Three motor wires, each up to 2.2 mm thick, lie side by side on top of a quadcopter arm. They need a cover against propeller strikes and branches. The arm's top is flat, at least 12 mm wide and anodised; it must not be drilled, since it is hollow beneath. Measured from the motor axis toward the body, the free length runs from 20.5 to 130 mm. The wires have to enter and leave at the ends. Propeller wash and vibration act on the cover all the time, and it gets wet. It is a part that crashes use up, so it should cost very little. The yearly number is 6,000.

The section is the same all along, so an extruded channel sawn to length is the cheapest way to make it, with no mould for each length. ABS is light, tough enough and does not mind water.

Three wires need 6.6 mm side by side. The channel is 9.5 mm wide and 4 mm high with 0.8 mm walls, which leaves 7.9 mm of width inside and fits on the 12 mm arm. The top corners are rounded to 1.5 mm, so branches slide off.

With no holes allowed, it is stuck down. Plain wall edges would give tape only 0.8 mm to hold, so the legs turn inward into feet 1.6 mm wide, with 2.4 mm of height above them for the wires. Over the 95 mm length they offer about 230 mm² of flat. That length leaves both ends open for the wires, with room to spare at the body.

CAD program (CadQuery, mm):

```python
"""Wire cover. x = 0 is its end at the motor, 20.5 mm or more from the motor axis; the body lies toward -x, and the feet stand on z = 0."""

import cadquery as cq

COVER_L, COVER_W, COVER_H, COVER_WALL, COVER_R = 95, 9.5, 4, 0.8, 1.5
COVER_FOOT = 1.6


def cover():
    """The wire cover: a channel whose legs turn in to take the adhesive."""
    start = cq.Workplane("XY", origin=(-COVER_L, 0, 0))
    body = (
        start.box(COVER_L, COVER_W, COVER_H, centered=(False, True, False))
        .edges("|X and >Z").fillet(COVER_R)
        .edges("|X and <Z").fillet(0.4)
    )
    inside = (
        start.workplane(offset=COVER_WALL)
        .box(COVER_L, COVER_W - 2 * COVER_WALL, COVER_H - 2 * COVER_WALL, centered=(False, True, False))
        .edges("|X and >Z").fillet(COVER_R - COVER_WALL)
    )
    opening = start.box(COVER_L, COVER_W - 2 * COVER_FOOT, COVER_H / 2, centered=(False, True, False))
    return body.cut(inside).cut(opening)


result = cover()
```
